This part closes a 13 g toy quadcopter from below, guards its motors and cell, and stands on the ground. From the centre of the X-shaped flight board's lower face (x to the tail, z up, ground at z −10.8 mm), four 6 mm motors stand 22.5 mm out on the diagonals, end caps at z −7.7, each with two 0.5 mm leads to its arm; a 14 × 16 × 7.5 mm pouch cell tops out at z −1.4; a tail-facing switch, 2.7 × 6.7 × 1.4 mm and 8 mm across its soldered tabs, hangs at x 8.4; a lamp sits under the board on the outer side of each motor; and the board has a 1.7 mm hole at (−8.15, −4.3). The board's outline has a 4.55 mm radius about each motor and four hollow sides of 14.8 mm radius, 19.6 mm apart at the waist. Seen from above, the rear right and front left propellers turn clockwise and carry one dot; the other two turn anticlockwise and carry two. The canopy offers 2.8 mm spigots 14.4 mm along the diagonals, ending at z −0.8, for 1 × 4 mm screws, and lugs reaching 5.15 mm outward from each motor axis at z 0.8 to 1.7. Expect 12.5 N upward or 15 N sideways at a foot, and 200,000 pieces yearly.

Guarding, standing and closing all fall to one ABS moulding, shaped so that a two-plate mould without slides releases it. The cell's box is 14.3 × 16.3 mm at the floor, 0.15 mm clear on each side, with 1 mm slots for cooling.

Under each motor, four legs join in a cross 0.25 mm below the end cap. One leg alone, hit on its flank, would break at 15 N; the cross makes all four share it. A vee behind the inner leg gathers the leads, and a trough takes them along the arm.

Loops snap 0.25 mm over the canopy's lugs with 0.2 mm of play above them. Their posts stand free of the ring from z −1.2, so that they can spring. The screw heads seat at z −1.9 on 0.9 mm of floor, and the recesses stay 0.2 mm clear of the spigots, so the screws clamp the board. A 1.4 mm peg enters the board's hole and stops a shell that is turned end for end before it reaches the switch.

The model, in CadQuery:

```python
"""Lower shell. Here z counts from the ground, so the board's lower face, the brief's zero, lies at BOARD_Z = 10.8. The pods are the canopy's collars over the motors."""

import math
import cadquery as cq

DIAGONAL = 45
ARM = DIAGONAL / 2
ARM_ANGLES = (45, 135, 225, 315)
SENSES = (-1, 1, -1, 1)  # 1 turns anticlockwise, seen from above
WAIST = 19.6
SIDE_R = 14.8
SIDE_CENTRE = WAIST / 2 + SIDE_R
POD_R, NECK_R = 4.55, 1
WALL = 0.9  # the thinnest wall that fills in ABS
HULL_WALL = 0.95
DRAFT = 1.5
BOARD_Z, BOARD_T = 10.8, 0.8
DECK_Z = BOARD_Z + BOARD_T
BOARD_HOLE_D = 3
CELL_L = 14
CELL_W = 16
CELL_H = 7.5
CELL_PLAY = 0.15  # to each wall, at the floor
CELL_GAP = 1.4  # to the board: 0.8 for its parts and 0.6 for the pouch to swell
CELL_Z = BOARD_Z - CELL_GAP - CELL_H
LUG_H = 0.9
HULL_FORM = (5.2, 2.9, 2)  # drop in the middle, drop toward the pods, fullness
BOX_L, BOX_W = (size + 2 * (CELL_PLAY + HULL_WALL) for size in (CELL_L, CELL_W))
BOX_Z = CELL_Z - HULL_WALL
BOX_R, BOX_EDGE_R, BOX_BLEND = 1.5, 0.9, 0.5
RING_Z, RING_R = 8.6, 4.25
FOOT_Z = 1.5
LEG_R, LEG_TOP_R = 4.2, 4.35
LEG_W, LEG_TOP_W = 1.85, 2.45
LEG_SET, LEG_TOP_SET = 0.6, 0.75  # the inner leg stands off for the leads behind it, with a full wall
CAGE_R, CAGE_TOP_R = 3.1, 3.25
PIP_D = 2
CLIP_ARC, CLIP_WINDOW_ARC = 82, 59
CLIP_R, CLIP_T = 4.9, 0.95  # thick enough to fill
CLIP_ROOT_Z, CLIP_Z = 8.65, 13.8
CLIP_FREE_Z, RELIEF_ARC = 9.6, 94  # the posts stand free of the ring from this height
CLIP_PLAY, CLIP_RAMP, CLIP_RAMP_H = 0.2, 0.35, 0.5  # over the lug, and the lead-in
LAMP_W, LAMP_H = 2.5, 1
VENT_L, VENT_W, VENT_PITCH, VENT_ROWS, VENT_HUB = 3.5, 1, 2.4, 4, 4
CHANNEL_R, CHANNEL_DEPTH = 1.3, 0.65  # the vee for the motor's leads: its root, and how far it lies beyond the bore
KEY_AT = (-8.15, -4.3)
KEY_D = 1.4
KEY_H = 2
DOTS = {-1: 1, 1: 2}
DOT_D, DOT_H, DOT_PITCH = 0.8, 0.2, 1.2
BELLY_DOT_AT = 8
SCREW_AT, SCREW_Z = 14.4, 8.9  # along the arm, and the head's seat
CLEAR_D = 1.25
COUNTERBORE_D = 2.4
SPIGOT_H = 1.6
RECESS_Z = DECK_Z - SPIGOT_H - 0.2  # clear of the spigot's end, so that the screw clamps the board
HULL_WEB = (SCREW_AT - 2.2, SCREW_AT + 2.4)
MOTOR_Z = 3.1
MOTOR_FLOAT = 0.25  # over the cage's cross
NOTCH_W, NOTCH_TAB_W, NOTCH_H, NOTCH_TAB_H = 7.2, 8.6, 1.55, 0.5  # in the lower shell, for the case and its soldered tabs


def polar(r, angle, z=0.0):
    return cq.Vector(r * math.cos(math.radians(angle)), r * math.sin(math.radians(angle)), z)


def on_arms(along, z=0.0):
    """A place on each arm, with x pointing outward."""
    return [cq.Location(polar(along, angle, z), cq.Vector(0, 0, 1), angle) for angle in ARM_ANGLES]


def crown(p, form, inset):
    """Height of a shell over its rim: oval across the arms, domed in the middle, and leaning in at the rim for draft."""
    middle, outer, fullness = form
    lean = 0.1
    depths = [max(math.hypot(p.x - c.x, p.y - c.y) - SIDE_R - inset, 1e-9) for c in (polar(SIDE_CENTRE, a) for a in range(0, 360, 90))]
    swell = lambda depth: math.sqrt(depth + lean**2) - lean
    share = swell(1 / sum(1 / d for d in depths)) / swell((WAIST / 2 - inset) / 4)
    outward = math.sin(math.pi / 2 * math.hypot(p.x, p.y) / (ARM - 2)) ** 2
    return (middle + (outer - middle) * outward - inset) * math.tanh(fullness * share) / math.tanh(fullness)


def cushion(form, inset, z, way):
    """The X-shaped body of a shell on the level z, bulging up (way 1) or down (-1). One eighth is lofted through sections that fan out from the centre of a side's arc."""
    centre, fan, count, steps = cq.Vector(SIDE_CENTRE, 0, z), 55, 16, 8
    sections = []
    for k in range(count + 1):
        angle = fan * k / count * (0.5 + 0.5 * k / count)
        reach = SIDE_CENTRE * math.sin(math.pi / 4) / math.sin(math.radians(45 + angle)) - SIDE_R - inset

        def point(q):
            p = centre + polar(SIDE_R + inset + reach * q * (q + 0.15) / 1.15, 180 - angle)
            return p + cq.Vector(0, 0, way * crown(p, form, inset) * (q > 0))

        ends = [(point(0.001) - point(0)) * 1000, (point(1) - point(0.999)) * 1000]
        places = [i / steps for i in range(steps + 1)]
        sections.append(cq.Edge.makeSpline([point(q) for q in places], ends, parameters=places, scale=False))
    loft = cq.Solid.makeLoft([cq.Wire.assembleEdges([s]) for s in sections])
    skin = cq.Workplane(obj=loft).faces("%BSPLINE").val()
    rim = min(skin.Edges(), key=lambda e: abs(e.positionAt(0.5).z - z))
    tip, ridge = sections[-1].startPoint(), sections[-1].endPoint()
    under = cq.Vector(ridge.x, ridge.y, z)
    end = cq.Face.makeFromWires(cq.Wire.assembleEdges([sections[-1], cq.Edge.makeLine(ridge, under), cq.Edge.makeLine(under, tip)]))

    def eight(shape):
        return [s.rotate(cq.Vector(0, 0, 0), cq.Vector(0, 0, 1), a) for s in (shape, shape.mirror("XZ")) for a in range(0, 360, 90)]

    floor = cq.Face.makeFromWires(cq.Wire.assembleEdges([*eight(rim), *eight(cq.Edge.makeLine(under, tip))]))
    body = cq.Solid.makeSolid(cq.Shell.makeShell([*eight(skin), *eight(end), floor])).fix()
    return cq.Workplane(obj=body)


def room(form, wall, z, way, web):
    """The hollow of a shell, less a web across each arm at its screw."""
    hollow = cushion(form, wall, z, way)
    block = (
        cq.Workplane("XY", origin=(0, 0, z - 0.1 * way))
        .rect(web[1] - web[0], 9)
        .extrude(6 * way, taper=-DRAFT)
    )
    for place in on_arms(sum(web) / 2):
        hollow = hollow.cut(block.val().moved(place))
    return hollow


def wedge(arc, *levels):
    """A sector about a motor's axis, arc wide at the rim, through levels of height and the draft that each side gains there."""
    wires = []
    for z, gain in levels:
        half = arc / 2 + math.degrees(gain / CLIP_R)
        corners = [polar(r, side * half, z) for r, side in ((3, 1), (3, -1), (9, -1), (9, 1))]
        wires.append(cq.Wire.makePolygon(corners, close=True))
    return cq.Workplane(obj=cq.Solid.makeLoft(wires, True))


def clip_window():
    """The opening of a clip, whose top edge catches over the lug."""
    return wedge(CLIP_WINDOW_ARC, (RING_Z - 0.5, 0.07), (DECK_Z + LUG_H + CLIP_PLAY, -0.05))


def clip_relief():
    """The gap between a ring and its clip, which lets the posts spring over their whole length."""
    points = [(CAGE_TOP_R + WALL + 0.03, CLIP_FREE_Z), (CLIP_R - 0.07, CLIP_FREE_Z), (CLIP_R - 0.05, BOARD_Z), (CAGE_TOP_R + WALL, BOARD_Z)]
    profile = cq.Sketch().polygon([*points, points[0]]).vertices("<Y").fillet(0.3)
    return (
        cq.Workplane("XZ")
        .placeSketch(profile)
        .revolve(RELIEF_ARC, (0, 0, 0), (0, 1, 0))
        .rotate((0, 0, 0), (0, 0, 1), -RELIEF_ARC / 2)
    )


def legs():
    """The tapered cross that the motor's room hollows into four legs."""
    levels = []
    for z, r, width, set_out in ((FOOT_Z, LEG_R, LEG_W, LEG_SET), (BOARD_Z - 1.3, LEG_TOP_R, LEG_TOP_W, LEG_TOP_SET)):
        cross = (
            cq.Sketch()
            .slot(2 * r - width, width, 90)
            .push([(-set_out / 2, 0)])
            .slot(2 * r + set_out - width, width)
            .reset()
            .clean()
        )
        levels.append(cross.moved(cq.Location(cq.Vector(0, 0, z))))
    return cq.Workplane("XY").placeSketch(*levels).loft(ruled=True).faces("<Z").edges().fillet(0.3)


def cage():
    """The ring under a pod, four round-backed legs on a cross, the pip that it stands on, and the clip."""
    outer = CLIP_R + CLIP_T
    points = [(RING_R - 0.3, CLIP_ROOT_Z), (outer - 0.06, CLIP_ROOT_Z), (outer, BOARD_Z), (outer - 0.03, CLIP_Z),
              (CLIP_R + CLIP_RAMP, CLIP_Z), (CLIP_R, CLIP_Z - CLIP_RAMP_H), (CLIP_R - 0.05, BOARD_Z), (RING_R - 0.3, BOARD_Z)]
    profile = cq.Sketch().polygon([*points, points[0]]).vertices("<Y and (not <X)").fillet(1.1)
    loop = wedge(CLIP_ARC, (RING_Z - 0.5, -0.07), (BOARD_Z, 0), (CLIP_Z + 0.05, -0.07))
    loop = loop.faces(">Z").edges("not |Y").fillet(0.6)
    clip = (
        cq.Workplane("XZ")
        .placeSketch(profile)
        .revolve(360, (0, 0, 0), (0, 1, 0))
        .intersect(loop)
        .cut(clip_window())
    )
    ring = cq.Workplane(obj=cq.Solid.makeCone(RING_R, POD_R, BOARD_Z - RING_Z, cq.Vector(0, 0, RING_Z)))
    pip = cq.Workplane(obj=cq.Solid.makeCone(PIP_D / 2 - 0.15, PIP_D / 2, FOOT_Z + 0.5)).edges("<Z").fillet(0.4)
    return ring.union(legs()).union(pip).union(clip).cut(clip_relief())


def cage_room():
    """Room for the motor, with a vee toward the arm that gathers its leads as the shell goes on, and the notch that the lamp shines through."""
    floor = MOTOR_Z - MOTOR_FLOAT
    centre = CAGE_R + CHANNEL_DEPTH - CHANNEL_R
    flank = math.degrees(math.acos((CAGE_R - CHANNEL_R) / centre))
    wires = []
    for z, r in ((floor, CAGE_R), (BOARD_Z, CAGE_TOP_R)):
        root = CHANNEL_R + r - CAGE_R
        bore = [polar(r, a, z) for a in (180 - flank, 0, 180 + flank)]
        vee = [cq.Vector(-centre, 0, 0) + polar(root, 180 + a, z) for a in (flank, 0, -flank)]
        wires.append(cq.Wire.assembleEdges([
            cq.Edge.makeThreePointArc(*bore),
            cq.Edge.makeLine(bore[-1], vee[0]),
            cq.Edge.makeThreePointArc(*vee),
            cq.Edge.makeLine(vee[-1], bore[0]),
        ]))
    motor = cq.Workplane(obj=cq.Solid.makeLoft(wires, True)).faces("<Z").edges().fillet(0.35)
    lamp = (
        cq.Workplane("XY", origin=(0, 0, BOARD_Z - LAMP_H))
        .circle(POD_R + 0.1)
        .extrude(LAMP_H)
        .intersect(
            cq.Workplane("XY", origin=(0, 0, BOARD_Z - LAMP_H))
            .box(POD_R + 1, LAMP_W, LAMP_H, centered=(False, True, False))
        )
    )
    return motor.union(lamp)


def belly(inset, floor):
    """The box for the cell."""
    levels = []
    for z in (floor, BOARD_Z):
        grow = (z - BOX_Z) * math.tan(math.radians(1)) - inset
        outline = cq.Sketch().rect(BOX_L + 2 * grow, BOX_W + 2 * grow).vertices().fillet(BOX_R + grow)
        levels.append(outline.moved(cq.Location(cq.Vector(0, 0, z))))
    return (
        cq.Workplane("XY")
        .placeSketch(*levels)
        .loft()
        .faces("<Z")
        .edges()
        .fillet(0.4 if inset else BOX_EDGE_R)
    )


def switch_notch():
    case, tabs = (
        cq.Workplane("XY", origin=(WAIST / 2 - 0.5, 0, BOARD_Z)).rect(2.8, width).extrude(-depth, taper=2 * DRAFT)
        for width, depth in ((NOTCH_W, NOTCH_H), (NOTCH_TAB_W, NOTCH_TAB_H))
    )
    return case.union(tabs)


def key_peg():
    """A rib on the nose's wall, and on it the peg that passes through the board."""
    rib = (
        cq.Workplane("XY", origin=(KEY_AT[0] - 1, KEY_AT[1], BOARD_Z))
        .slot2D(2 + KEY_D + 0.1, KEY_D + 0.1)
        .extrude(-HULL_FORM[0], taper=-0.5)
        .intersect(cushion(HULL_FORM, HULL_WALL / 2, BOARD_Z, -1))
    )
    peg = (
        cq.Workplane(obj=cq.Solid.makeCone(KEY_D / 2, KEY_D / 2 - 0.04, KEY_H))
        .edges(">Z")
        .chamfer(0.2)
        .translate((*KEY_AT, BOARD_Z))
    )
    return rib.union(peg)


def screw_hole():
    """Counterbore and clearance hole from the belly, and the recess for the spigot."""
    return (
        cq.Workplane("XZ")
        .polyline([(0, BOX_Z), (COUNTERBORE_D / 2 + 0.1, BOX_Z), (COUNTERBORE_D / 2 - 0.05, SCREW_Z), (CLEAR_D / 2 + 0.02, SCREW_Z), (CLEAR_D / 2, RECESS_Z),
                   (BOARD_HOLE_D / 2 - 0.03, RECESS_Z), (BOARD_HOLE_D / 2, BOARD_Z), (0, BOARD_Z)])
        .close()
        .revolve(360, (0, 0, 0), (0, 1, 0))
    )


def at_neck(edge):
    """Whether an edge runs up the corner between an arm and its ring."""
    middle = edge.positionAt(0.5)
    return (
        edge.geomType() == "BSPLINE"
        and RING_Z + 0.7 < middle.z < BOARD_Z - 0.7
        and ARM - POD_R < math.hypot(middle.x, middle.y) < ARM - 3
    )


def make_lower_shell():
    part = cushion(HULL_FORM, 0, BOARD_Z, -1).union(belly(0, BOX_Z))
    # The seam where the box's walls come out of the hull
    seam = cq.selectors.BoxSelector(
        (-BOX_L / 2 - 0.3, -BOX_W / 2 - 0.3, BOX_Z + 5),
        (BOX_L / 2 + 0.3, BOX_W / 2 + 0.3, BOARD_Z - 1),
    )
    part = part.edges(seam).fillet(BOX_BLEND)
    motor_cage = cage().val()
    for place in on_arms(ARM):
        part = part.union(motor_cage.moved(place))
    part = part.edges().filter(at_neck).fillet(NECK_R)
    # The hollow runs on through each neck as a trough for the motor's leads
    part = part.cut(room(HULL_FORM, HULL_WALL, BOARD_Z, -1, HULL_WEB))
    part = part.cut(belly(HULL_WALL, CELL_Z))
    motor_room = cage_room().val()
    for place in on_arms(ARM):
        part = part.cut(motor_room.moved(place))
    part = part.cut(switch_notch()).union(key_peg())
    hole = screw_hole().val()
    for place in on_arms(SCREW_AT):
        part = part.cut(hole.moved(place))
    # Cooling slots under the cell
    vents = (
        cq.Workplane("XY", origin=(0, 0, BOX_Z))
        .rarray(VENT_HUB + VENT_L, VENT_PITCH, 2, VENT_ROWS)
        .slot2D(VENT_L, VENT_W)
        .extrude(HULL_WALL)
    )
    part = part.cut(vents)
    # Dots toward each motor, to match its propeller's: one for clockwise, two for anticlockwise
    dot = cq.Solid.makeCone(DOT_D / 2 - 0.1, DOT_D / 2, DOT_H, cq.Vector(0, 0, -DOT_H))
    for place, sense in zip(on_arms(BELLY_DOT_AT, BOX_Z), SENSES):
        for i in range(DOTS[sense]):
            y = (i - (DOTS[sense] - 1) / 2) * DOT_PITCH
            part = part.union(dot.moved(place * cq.Location(cq.Vector(0, y, 0))))
    return part


result = make_lower_shell()
```
